A controller's face needs a cover that the user reads through, touches and wipes with water or 70% ethanol. It is glued into a pocket in the housing, 101.3 x 80.3 mm with 1.6 mm corners and 1.2 mm deep, on black tape 0.2 mm thick. It should end flush.

Positions are from the pocket's centre, y toward the display. The display shows through a 57 x 29 mm window in the tape at (0, 19.5). Four touch keys work by capacitance at x = ±30.5, y = -14.5 and -29.5, and need their symbols. A round rim of the housing, 10.9 mm across, stands up through the cover at (0, -21). A knob turns over it and comes within 0.4 mm of the face when pressed, so nothing may stand proud there.

Liquid must find no seam between keys and display. We build 1,500 a year.

A single pane over display and keys leaves no seam inside its outline, so the only opening is the one for the rim. Touch keys need no moving part and work through it.

I choose clear polycarbonate, which doesn't crack under the die and takes wiping with dilute ethanol. It is 1 mm thick, so with 0.2 mm of tape it fills the pocket flush, and the knob clears it. The outline is flat and simple, so a steel-rule die cuts it.

The pane is 101 x 80 mm with 1.5 mm corners, which leaves 0.15 mm a side in the pocket. The hole is 11.4 mm, about 0.25 mm clear of the rim all round. It lies more than 13 mm from the nearest edge, a web that the die cuts without tearing.

Symbols are printed on the back, where fingers and ethanol can't rub them off. The display's area stays clear.

The model, in CadQuery:

```python
"""Faceplate. One clear pane over screen and keys, printed from behind.

The pocket's centre lies at x = 0, y = 48.5 here; z = 0 is the pane's printed back.
"""

import cadquery as cq

PLATE = (101, 80, 1)
PLATE_R = 1.5
PLATE_Y = 48.5
KNOB_HOLE = 11.4
KNOB_Y = 27.5

thickness = PLATE[2]

plate = (
    cq.Workplane("XY", origin=(0, PLATE_Y, 0))
    .rect(PLATE[0], PLATE[1])
    .extrude(thickness)
    .edges("|Z")
    .fillet(PLATE_R)
)

knob_hole = (
    cq.Workplane("XY", origin=(0, KNOB_Y, 0))
    .circle(KNOB_HOLE / 2)
    .extrude(thickness)
)

result = plate.cut(knob_hole)
```
